Cover one bay of a low vehicle's side so that a fitter can reach the brakes and hoses behind it. Datum: the bay's end for lengths, the floor for heights.

The bay is 1,300 long, including a 2 mm seam to the next. At one bay in four, a fixed plate flush with the body's side begins right at the bay's end, from height 385 up to the deck. The cover lies on an upright plate whose face is 3 mm inside the body's side. The deck's underside is at 442, and a ledge at 70, flush with the body's side and so 3 mm wide, runs under parts of the bay. M6 threads sit at 148 and 1,150 along, height 421.

Two bought recessed pulls go in at 148 and 953, height 327, where the plate has windows. Each has a 93.4 × 61.4 body and four 3 mm rivets at 104 × 72. One person must lift the cover off. Bays run in both directions on both sides. Sixteen a year.

The cover is a flat sheet, 1,296 × 370, in 2 mm S235. It weighs about 7.3 kg, which one person handles easily, and its face stays 1 mm inside the body's side. It runs from 2 to 1,298. At one bay in four a sheet that started at 0 would touch the fixed plate, with no gap for tolerance or paint; starting at 2 leaves 2 mm there. At the other bays the gap at that end is only 2 mm wider than it need be.

It stands from 71 to 441, 1 mm clear of ledge and deck. Once the screws are out the ledge bears its weight but doesn't keep it upright: a 2 mm sheet this high tips outward when its top leans out by about 2 mm. The fitter must therefore take out the screw at 1,150 first, and hold the pull at 148 while the screw above it comes out. Handled so, two M6 screws near the top are enough.

The pull openings are 94 × 62, with 3.4 mm rivet holes around them. I leave out folded edges on purpose. A flat sheet can be turned over before the pulls are riveted in, so one laser-cut blank serves bays running either way, and all sixteen a year are the same. It is painted after cutting.

The part in CadQuery (millimetres):

```python
"""Side cover, drawn lying flat: x runs from the bay's end, y is the height above the floor."""

import cadquery as cq

DECK_Z = 450
DECK_T = 8
UNDER = DECK_Z - DECK_T
COVER_T = 2
SILL_Z = 40
SILL_H = 30
GIRDER_Z = SILL_Z + SILL_H
SEAM = 2  # gap at the bay's end, where a fixed plate can begin
COVER_L = 1298  # from the bay's end to the cover's far end
COVER_Z = (GIRDER_Z + 1, UNDER - 1)
COVER_SCREWS = [(148, 421), (COVER_L - 148, 421)]
PULLS = [(148, 327), (953, 327)]
PULL_CUT = (94, 62)
PULL_RIVETS = (104, 72)
CLEAR = {3: 3.4, 4: 4.5, 5: 5.5, 6: 6.6, 8: 9, 10: 11, 12: 13.5, 16: 17.5, 24: 25}


def corners_of(w, h, about=(0, 0)):
    return [(about[0] + i * w / 2, about[1] + j * h / 2) for i in (-1, 1) for j in (-1, 1)]


def plate(x0, x1, y0, y1, r):
    return (
        cq.Workplane("XY")
        .center((x0 + x1) / 2, (y0 + y1) / 2)
        .rect(x1 - x0, y1 - y0)
        .extrude(COVER_T)
        .edges("|Z")
        .fillet(r)
    )


def holes(d, points):
    return cq.Workplane("XY").pushPoints(points).circle(d / 2).extrude(COVER_T)


cover = plate(SEAM, COVER_L, *COVER_Z, 2)
for u, z in PULLS:
    cover = cover.cut(
        plate(u - PULL_CUT[0] / 2, u + PULL_CUT[0] / 2, z - PULL_CUT[1] / 2, z + PULL_CUT[1] / 2, 3)
    )
    cover = cover.cut(holes(CLEAR[3], corners_of(*PULL_RIVETS, (u, z))))
cover = cover.cut(holes(CLEAR[6], COVER_SCREWS))

result = cover
```
